A transformer's low-voltage bushing is a stack of porcelain pieces, drawn together by one nut above and one below on a threaded copper stem. This part goes under each nut and keeps it from turning on the glaze.

- Stem: M48 × 3, carrying 2887 A of alternating current.
- Nuts: 75 mm across flats, 24 mm high.
- Porcelain faces: bore 52 mm, flat out to at least 98 mm across.
- Height free between nut and porcelain: 7 mm at the upper end, 8 mm at the lower.
- A pull on the terminal puts up to 326 N m of tilt through the stack.
- The upper one stands in rain at −25 to 40 °C, the lower one in oil at up to 100 °C.
- Each transformer has three such bushings; with 200 built a year, that makes 1200 pieces.

A mild-steel ring this close round 2887 A of alternating current would heat up, so the washer is brass. It is cut from 3 mm sheet by laser, tumbled to take off the burrs that could score the glaze, and tinned for its place in the rain.

The 49 mm bore passes the M48 thread with 0.5 mm a side. The outside is 80 mm, which is 2.5 mm beyond the nut's flats. That is less than the thickness, so the pressure spreads to the washer's edge. With the full 326 N m on one face, the tilt adds 326,000 / 41,300 mm³ = 8 MPa to the nut's own pressure at the edge, against about 10 MPa under the bare nut. The nut has to press with at least as much to keep the face closed, so the porcelain bears 16 MPa or more there; in compression it stands several hundred.

One size serves both ends, as 3 mm fits the free height at each.

The model, in build123d:

```python
"""Phase stem washer."""

from types import SimpleNamespace as Sizes
from build123d import *

STEM_WASHER_T = 3
PHASE = Sizes(stem=48, pitch=3, hole=90, skirt_d=152, neck_d=106, neck=55, shed_d=148, shed=68, body=88,
              cap_d=108, cap_h=39, cap_gasket=5, cord=8, washer_d=80, inner_d=130, tail=105, slot=35, palm_w=80, palm_z=1012, flex_r=24,
              clamp=162, barrel_d=68, barrel_h=90, ear_w=28, ear_out=65, bolt=12, bolt_out=46, bolt_pitch=44,
              flag_w=112, flag_h=118, flag_t=14, flag_up=95, holes=60)
b = PHASE
outside = b.washer_d
bore = b.stem + 1
height = STEM_WASHER_T

with BuildPart() as piece:
    with BuildSketch():
        Circle(outside / 2)
        Circle(bore / 2, mode=Mode.SUBTRACT)
    extrude(amount=height)

result = piece.part
```
